Please design the support for the forward depth camera in a humanoid robot's collar. One per robot, 200 a year.

Measure from the centre of the neck plate's top face. The plate has two M3 threads, 16 mm ahead and 12 mm to each side. The neck post's front face is 4 mm ahead and must stay clear. The camera is 90 x 25 x 25 mm and weighs 72 g. The centre of its back face belongs 38.9 mm ahead and 25.2 mm up, and it looks 15 degrees below level. Two M3 threads, 45 mm apart, lie in that back face on its centre line.

The robot runs, so allow for 10 g at each landing: 7 N at the camera's middle. The picture mustn't shake. It sits inside a shell, dry.

Two flat faces at a fixed angle make this a single bend. I cut it from 5052 sheet, which bends without cracking where a harder alloy might not, and 200 a year needs no press tool.

The foot lies on the neck plate and ends 9 mm ahead of the centre, 5 mm clear of the post. The upright leans forward by 15 degrees, so the bend is 75 degrees, with a 2.5 mm inside radius. The camera's back bears on the front face, and its screws come from behind.

The width is 56 mm, which leaves 3.8 mm of metal outside the camera's 3.4 mm holes. The sheet is 2.28 mm thick. At a landing the camera's 7 N acts 35 mm ahead of the foot's screws: 245 N mm on a section modulus of 43 mm³ between their holes, or 6 MPa. The thickness is there for stiffness, not strength.

The model, in FreeCAD:

```python
"""Camera bracket."""

import math
import FreeCAD as App
import Part
from FreeCAD import Vector

CLEAR = {2: 2.4, 2.5: 2.9, 3: 3.4, 4: 4.5, 5: 5.5, 6: 6.6}
CAMERA = (90, 25, 25)
CAMERA_SCREWS = 45
BEAM_TOP = 944
NECK_PLATE = 5
BRACKET_SCREWS = [(-12, -16), (12, -16)]
BRACKET = (56, 2.28)
BRACKET_R = 2.5
TOP_CAMERA, TOP_CAMERA_TILT = (0, -51, 971), 15


def polar(r, angle):
    return r * math.cos(math.radians(angle)), r * math.sin(math.radians(angle))


def pad(corners, x0, x1):
    """A plate from x0 to x1, its side view a polygon from corners (y, z) or (y, z, radius)."""
    points = [Vector(x0, c[0], c[1]) for c in corners]
    solid = Part.Face(Part.makePolygon(points + points[:1])).extrude(Vector(x1 - x0, 0, 0))
    for c in corners:
        if len(c) == 3:
            middle = Vector((x0 + x1) / 2, c[0], c[1])
            solid = solid.makeFillet(c[2], [e for e in solid.Edges if e.CenterOfMass.distanceToPoint(middle) < 1e-3])
    return solid


def holes(at, points, d, depth):
    """Holes that go down from a face."""
    return [Part.makeCylinder(d / 2, depth, Vector(x, y, 0), Vector(0, 0, -1)).transformed(at.toMatrix()) for x, y in points]


def level(z):
    """The face at z that looks up."""
    return App.Placement(Vector(0, 0, z), App.Rotation())


FROM_AHEAD = App.Placement(Vector(0, 0, 0), App.Rotation(Vector(1, 0, 0), 90))  # X to the left, Y up, Z forward
TOP_CAMERA_AT = App.Placement(Vector(*TOP_CAMERA), App.Rotation(Vector(1, 0, 0), TOP_CAMERA_TILT))


def bracket_line():
    """The bracket's outer face, seen from the side: the end of its foot, its corner, the camera's middle and its top."""
    middle, lean = TOP_CAMERA_AT.multVec(Vector(0, CAMERA[1] / 2, 0)), math.radians(TOP_CAMERA_TILT)
    high = middle.z - BEAM_TOP - NECK_PLATE
    return [(-9, 0), (middle.y + high * math.tan(lean), 0), (middle.y, high), (middle.y - 7 * math.sin(lean), high + 7 * math.cos(lean))]


(width, thick), (heel, corner, _, top) = BRACKET, bracket_line()
inward = polar(thick, TOP_CAMERA_TILT)
inner = (corner[0] + thick * math.tan(math.radians(45 - TOP_CAMERA_TILT / 2)), thick, BRACKET_R)

part = pad([heel, (heel[0], thick), inner, (top[0] + inward[0], top[1] + inward[1]), top, (*corner, BRACKET_R + thick)], -width / 2, width / 2)
screws = holes(level(thick), BRACKET_SCREWS, CLEAR[3], thick)
screws += holes(level(-BEAM_TOP - NECK_PLATE) * TOP_CAMERA_AT * FROM_AHEAD * level(-CAMERA[1] / 2), [(x * CAMERA_SCREWS / 2, 0) for x in (1, -1)], CLEAR[3], thick)

result = part.cut(screws)
Part.show(result)
```
